Two tapered bearings on a gearbox pinion shaft need their end play set to within hundredths of a millimetre. This ring fixes how far the outer bearing's cone is pressed on.

- It sits on a 25.44 mm journal, between a shaft shoulder and the cone's front face.
- The shoulder's flat reaches 34 mm diameter, with a 0.8 mm radius at its foot. The cone's front face is 31 mm across.
- The inner bearing's cone, 34.99 mm in the bore, reaches 0.4 mm past the shoulder and must not be touched.
- The gap to fill varies between sets of bearings, from 2.5 mm for the narrowest to 3.5 mm. Steps of 0.025 mm are fine enough.
- Pressing the cone home pushes on the ring with about 10 kN. It then turns with the shaft in oil.
- One per gearbox, 3,000 a year over all lengths.

End play follows this ring's length directly, so its two faces matter most. It is turned from C45 tube, and the faces are ground in 0.025 mm steps. The shortest, 2.5 mm, suits the narrowest bearings.

The outside is 33 mm. That covers the cone's 31 mm front face and stays 1 mm per side inside the neighbouring cone's bore, so the ring touches only its own two faces.

The bore is 25.5 mm, a slip fit on the 25.44 mm journal. Both bore edges have a 0.8 mm chamfer to clear the radius at the shoulder, so the ring sits flat and can go on either way round.

The cone bears on a ring between about 27.1 and 31 mm, some 178 mm². The 10 kN push gives 56 MPa there, which C45 takes without hardening.

The part in build123d (millimetres):

```python
"""Spacer. Ground in steps of 0.025 mm from 2.5 to 3.5; its length sets the pinion's bearings"""

from build123d import *

SPACER_D = 33
SPACER_BORE = 25.5
SPACER_L = 2.5
SHOULDER_R = 0.8

with BuildPart() as spacer:
    with BuildSketch():
        Circle(SPACER_D / 2)
        Circle(SPACER_BORE / 2, mode=Mode.SUBTRACT)
    extrude(amount=SPACER_L)
    chamfer(spacer.edges().filter_by(GeomType.CIRCLE).group_by(SortBy.RADIUS)[0], SHOULDER_R)

result = spacer.part
```
